The front of a pool cleaner's frame has a pocket, open on both sides, that holds a steel weight. This part closes the right side. Positions (x, y) are from a datum inside the pocket, x rearward and y up; depths are from the frame's middle plane.

- Pocket outline: rounded corners near (-32, 29), (-20, 31), (4, 4), (43, -23) and (12, -27).
- Seat: a step at depth 9.9, 0.9 mm wider than the pocket all round. The frame's outside is at depth 11.5.
- On the pocket wall at (-8, 16) and (-5, -12) are ledges 10 mm wide. They stand out 1.2 mm and end 1.5 mm beyond the middle plane.
- The weight ends at depth 9.5.
- The pocket must flood and drain fully, since trapped air upsets the cleaner's balance.
- No fastener may show. Knocks against pool walls must not loosen it.
- Chlorinated water, 0 to 45 °C, full sun.

40,000 are needed a year.

Nothing may show outside, and the pocket offers two ledges, so the cover holds itself by two snap arms. PP suits them, as it flexes well and bears chlorine. It must be a UV-stabilised grade, since plain PP turns brittle in full sun. The cover is injection moulded, parted at its seat, with a slide for each hook.

The plate is 2 mm thick and stands 0.4 mm proud of the frame, with 0.15 mm of play round its edge. It lies 0.4 mm above the end of the weight.

Each arm is 8 mm wide, and 2 mm thick at its root. It reaches past the middle plane and catches 0.75 mm behind its ledge, with 0.3 mm of play so that it drops in reliably. Over an arm of 11.7 mm the strain is 1.5 x 2 x 0.75 / 11.7² = 1.6%, which PP takes.

Two notches of 1.6 mm radius in the edge, at the top and foot of the pocket, let air out and water drain.

The part in CadQuery (millimetres):

```python
"""Right ballast cover. x and y run from the brief's datum, and depth runs along -z from the frame's middle plane at z = 0.
The lines and points below are in the frame's own coordinates, where the datum is LOBE_XY."""

import math
import cadquery as cq

DRAFT = 1
FIT = 0.15  # play a side between mouldings
LATCH_PLAY = 0.3  # behind a catch, so that it drops in whatever the sizes' scatter
GATE_FLAT = 0.5  # sinks a gate's vestige
WALL = 3
# the frame's rim round the lobe, closed off square beyond the ribs
RIM_LINE = [(-235, 168, 0), (-98, 168, 0), (-98, 45, 0), (-161, 29, 30), (-213.5, 93, 290)]
CROSS_RIB = [(-212, 92, 0), (-142, 108.3, 8), (-128, 124, 0)]
LOBE_RIB = [(-189.5, 97, 0), (-166, 68.5, 120), (-122, 39.5, 0)]
LOBE_XY = (-170, 64)
COVER_T, COVER_SEAT_Z, COVER_LAP = 2, 9.9, 0.5
CROWN = 3
HOOK_W, HOOK_T, HOOK_BARB, HOOK_NOSE = 8, 1.8, 0.9, 3.5
LEDGE_OUT = 1.2
LEDGE_HALF = 1.5
# each hook: its foot on the pocket's wall, and the point in the pocket that it faces
LOBE_HOOKS = [((-178.2946, 80.4304), (-180, 79)), ((-175.4627, 52.0392), (-173, 54))]
BLEED_R = 1.6
LOBE_BLEEDS = [(-194.2232, 94.9587), (-147.9638, 35.4899)]  # on the cover's edge


def rounded(corners, close=True):
    """A line through corners (x, y, radius)."""
    bends = []
    for i, (x, y, radius) in enumerate(corners):
        corner = cq.Vector(x, y)
        if radius == 0:
            bends.append([(x, y)])
            continue
        back = (cq.Vector(*corners[i - 1][:2]) - corner).normalized()
        ahead = (cq.Vector(*corners[(i + 1) % len(corners)][:2]) - corner).normalized()
        half = back.getAngle(ahead) / 2
        reach = radius / math.tan(half)
        middle = (back + ahead).normalized() * (radius / math.sin(half) - radius)
        bends.append([(corner + v).toTuple()[:2] for v in (back * reach, middle, ahead * reach)])

    path = cq.Workplane("XY").moveTo(*bends[0][-1])
    for bend in bends[1:] + (bends[:1] if close else []):
        path = path.lineTo(*bend[0])
        if len(bend) == 3:
            path = path.threePointArc(bend[1], bend[2])
    return (path.close() if close else path.wire()).val()


def grown(wire, by):
    return wire.offset2D(by)[0]


def strip(corners, width):
    """A rib of even width along an open line."""
    return cq.Face.makeFromWires(grown(rounded(corners, close=False), width / 2))


def lobe_bay():
    """The outline of the ballast's lobe, between the frame's flanges."""
    inside = cq.Face.makeFromWires(grown(rounded(RIM_LINE), -WALL))
    faces = inside.cut(strip(CROSS_RIB, WALL), strip(LOBE_RIB, WALL)).Faces()
    lobe = min(faces, key=lambda f: f.Center().y)
    return grown(grown(lobe.outerWire(), -1.6), 1.6)


def hook(root):
    """A cover's snap arm; it reaches across the frame's middle and catches behind a ledge."""
    arm, catch = LEDGE_OUT + FIT, LEDGE_HALF + LATCH_PLAY
    tip = catch + HOOK_NOSE
    corners = [(arm, root), (arm, catch), (arm - HOOK_BARB, catch), (arm - HOOK_BARB, catch + 0.5), (arm + 0.4, tip),
               (arm + HOOK_T - 0.3, tip), (arm + HOOK_T + 0.2, root)]
    flanks = [(-HOOK_W / 2, root), (0.25 - HOOK_W / 2, tip), (HOOK_W / 2 - 0.25, tip), (HOOK_W / 2, root)]
    return (
        cq.Workplane("XZ").polyline(corners).close().extrude(HOOK_W / 2, both=True)
        .intersect(cq.Workplane("YZ").polyline(flanks).close().extrude(HOOK_W, both=True))
    )


seat = cq.Workplane("XY", origin=(0, 0, -COVER_SEAT_Z))
edge = grown(lobe_bay(), COVER_LAP - FIT).moved(cq.Location((0, 0, -COVER_SEAT_Z)))

cover = (
    seat.add(edge).toPending()
    .extrude(-COVER_T, taper=DRAFT)
    .faces("<Z").edges().fillet(0.6)
)

gate_x = cover.val().BoundingBox().xmax - GATE_FLAT
cover = cover.cut(cq.Workplane("YZ", origin=(gate_x, LOBE_XY[1], 0)).rect(200, 100).extrude(10))

# Notches in a cover's edge at the top and foot of its pocket, so that no air stays there and spoils the trim
bleeds = (
    cq.Workplane("XY", origin=(0, 0, -COVER_SEAT_Z))
    .pushPoints(LOBE_BLEEDS)
    .circle(BLEED_R)
    .extrude(-(COVER_T + CROWN + 1), taper=-DRAFT)
)
cover = cover.cut(bleeds)

snap = hook(-COVER_SEAT_Z - 0.5).val()
for foot, facing in LOBE_HOOKS:
    plane = cq.Plane(origin=(*foot, 0), xDir=(facing[0] - foot[0], facing[1] - foot[1], 0), normal=(0, 0, 1))
    cover = cover.union(cq.Workplane(obj=snap.moved(cq.Location(plane))))

result = cover.translate((-LOBE_XY[0], -LOBE_XY[1], 0))
```
